Background: an adjusting spindle on each side of a conveyor's bed pushes the drive drum against the belt's tension. It needs a fixed bearing on the bed's web.

1. The web is 2.5 mm steel sheet. Its inside can be reached when this part is fitted, before drum and belt go in.
2. The spindle runs along the web, its axis 6 mm outside the outer face. Its journal is 8 mm.
3. A collar, 12.8 mm across its face, bears on the drum side and a clip sits on the other. There are 20.2 mm between them. The collar needs more room than the 6 mm to the web, so the web has a window there, 22 mm long and 40 mm high about the axis, which ends level with the face the collar bears on.
4. The collar pushes with 600 N while the drum is being set; at work the drum is clamped to the bed. The clip pulls only when the drum is drawn back.
5. Above the spindle's axis there are 39 mm to the bed's top; below it, 43 mm to a stand's plate.
6. The workshop is dry and dusty.
7. 200 are needed a year, one design for both sides.

A short piece of 20 × 16 mm S235 bar is nearly the finished block. Its width of 20 mm leaves 0.2 mm of play between the spindle's collar and clip. It is sawn 40 mm long, then milled and painted.

The 8.5 mm bore lies 6 mm above the mounting face, so 1.75 mm of steel remains under it. Keeping the spindle this low also keeps the tilting moment small: 600 N × 6 mm = 3.6 N m.

Two M5 screws through the web hold the block. They stand 21 mm apart, one on each side of the bore, with 3.5 mm of steel between bore and screw hole. The block tilts about its edge, 10 mm from the screws, so each takes 3,600 / 10 / 2 = 180 N of pull, besides 300 N sideways. Their heads are sunk 5 mm and end flush.

The two long outer edges are rounded to 3 mm, and each end has a shallow 8 mm recess. The block is symmetrical about the bore, so it fits either side.

The part in OpenSCAD (millimetres):

```openscad
// Take-up block. Its mounting face lies on z = 0; on the bed, z points out from the web, x runs along it and y is vertical.

$fn = 96;
eps = 0.01;

SIDES = [-1, 1];  // for pairs about the block's middle
CLEAR_5 = 5.5;
CAP_HEAD_5_HEIGHT = 5;
DRILL_POINT = 0.3;
PLATE_T = 12;
SPINDLE_BORE = 8.5;
BLOCK_SIZE = [20, 40, 16];
BLOCK_R = 3;
BLOCK_SCREWS = 21;
BLOCK_COUNTERBORE = 10;
BLOCK_RECESS = [8, 2.5];  // diameter, depth

// A hole down from z = 0, with the cone of the drill's point below its depth.
module drilled_hole(d, depth) {
    rotate_extrude()
        polygon([
            [0, eps],
            [d / 2, eps],
            [d / 2, -depth],
            [0, -depth - DRILL_POINT * d]
        ]);
}

// A through hole from z = 0 down, counterbored at the top.
module counterbore_hole(d, head_d, head_depth, through) {
    translate([0, 0, -through - eps])
        cylinder(d = d, h = through + 2 * eps);
    translate([0, 0, -head_depth])
        cylinder(d = head_d, h = head_depth + eps);
}

// The block's section across y, with its top corners rounded.
module block_section() {
    hull() {
        translate([-BLOCK_SIZE[0] / 2, 0])
            square([BLOCK_SIZE[0], BLOCK_SIZE[2] - BLOCK_R]);
        for (k = SIDES)
            translate([k * (BLOCK_SIZE[0] / 2 - BLOCK_R), BLOCK_SIZE[2] - BLOCK_R])
                circle(r = BLOCK_R);
    }
}

module take_up_block() {
    difference() {
        rotate([90, 0, 0])
            linear_extrude(height = BLOCK_SIZE[1], center = true)
                block_section();

        // spindle bore
        translate([0, 0, PLATE_T / 2])
            rotate([0, 90, 0])
                cylinder(d = SPINDLE_BORE, h = BLOCK_SIZE[0] + 2 * eps, center = true);

        for (k = SIDES) {
            // screws
            translate([0, k * BLOCK_SCREWS / 2, BLOCK_SIZE[2]])
                counterbore_hole(CLEAR_5, BLOCK_COUNTERBORE, CAP_HEAD_5_HEIGHT, BLOCK_SIZE[2]);

            // end recesses
            translate([0, k * BLOCK_SIZE[1] / 2, BLOCK_SIZE[2] / 2])
                rotate([-90 * k, 0, 0])
                    drilled_hole(BLOCK_RECESS[0], BLOCK_RECESS[1]);
        }
    }
}

take_up_block();
```
